Eight of these wheels carry a 550 g toy rover on its two rubber tracks, which makes 400,000 a year. Each turns at about 100 rpm on a fixed 3 mm steel axle, 17 mm above the floor; the track under it is 3.3 mm thick with its cleats. Measured from the track's centre plane, two rows of guide lugs leave 10.8 mm free between them, the hull's wall stands 11.1 mm inboard, and a retainer 8 mm across sits 5.1 mm outboard. When a child leans on the toy, one wheel may carry 28 N. Nobody will ever oil it, and hair and carpet fluff are about.

Axle height and track fix the radius: 17 - 3.3 = 13.7 mm. What is left to choose is a wheel that runs dry and is quick to mould in large numbers. Polyethylene slides on steel without oil, so the wheel is its own bearing.

The rim is 9.6 mm wide, which leaves 0.6 mm to the lugs on each side. A 1.6 mm web carries it, stiffened by six ribs on the outer side. This keeps the walls thin and even, and the wheel round.

The hub ends 0.9 mm from the hull's wall and 0.3 mm from the retainer. Its 3.2 mm bore is true only for 5.6 mm, under the middle of the track where the load comes; beyond that it opens with draft, so the core pins pull out easily. At 28 N the bore sees 28 / (3 x 5.6) = 1.7 MPa.

The tool parts through the web, and the two core pins meet there.

The model, in FreeCAD:

```python
"""Road wheel."""

import math
import FreeCAD as App
import Part
from FreeCAD import Vector

SHELL = 1.6  # smaller mouldings
DRAFT = 1
ROAD_R = 13.7
TRACK_Y = 71.5
RIM_W = 9.6
HUB_D = 6.6
HUB_END_Y = 61.3
AXLE_D = 3


def tan(degrees):
    return math.tan(math.radians(degrees))


def spun(*outline):
    """A body of revolution about z from (radius, z) corners."""
    points = [Vector(r, 0, z) for r, z in outline]
    face = Part.Face(Part.makePolygon(points + points[:1]))
    return face.revolve(Vector(0, 0, 0), Vector(0, 0, 1), 360)


def spoke(x0, length, width, height):
    """A rib along x that has its full width at z = 0 and narrows upward; its ends are buried in hub and rim."""
    foot = width / 2
    top = foot - height * tan(DRAFT)
    points = [Vector(x0, -foot, 0), Vector(x0, foot, 0), Vector(x0, top, height), Vector(x0, -top, height)]
    face = Part.Face(Part.makePolygon(points + points[:1]))
    return face.extrude(Vector(length, 0, 0))


def cored_bore(d, z0, z1, waist, lead=0.25):
    """A long moulded hole: true for 2.8 each side of the waist, where the core pins meet, and drafted beyond."""
    low, high, r = max(waist - 2.8, z0 + 2 * lead), min(waist + 2.8, z1 - 2 * lead), d / 2
    r0, r1 = r + (low - z0 - lead) * tan(0.7), r + (z1 - lead - high) * tan(0.7)
    return spun((0, z0), (r0 + lead, z0), (r0, z0 + lead), (r, low), (r, high),
                (r1, z1 - lead), (r1 + lead, z1), (0, z1))


def ring_of(shape, count):
    return [shape.rotated(Vector(0, 0, 0), Vector(0, 0, 1), 360 * k / count) for k in range(count)]


def wheel_blank(radius, hub_d, hub_end):
    """Rim, web and hub about z; the hub reaches in to hub_end."""
    half, web, hub = RIM_W / 2, SHELL / 2, hub_d / 2
    return spun((0, hub_end), (hub - 0.2, hub_end), (hub, -web), (radius - 1.7, -web), (radius - 1.5, -half), (radius - 0.4, -half),
                (radius - 0.1, -half + 0.8), (radius, 0),
                (radius - 0.1, half - 0.8), (radius - 0.4, half), (radius - 1.5, half), (radius - 1.7, web), (hub, web), (hub - 0.1, half), (0, half))


radius = ROAD_R

wheel = wheel_blank(radius, HUB_D, HUB_END_Y - TRACK_Y)
length = radius - 3.4
rib = spoke(radius / 2 + 0.7 - length / 2, length, 1.2, RIM_W / 2 - 1)
wheel = wheel.multiFuse(ring_of(rib, 6)).removeSplitter()
wheel = wheel.cut(cored_bore(AXLE_D + 0.2, HUB_END_Y - TRACK_Y, RIM_W / 2, 0))

result = wheel
Part.show(result)
```
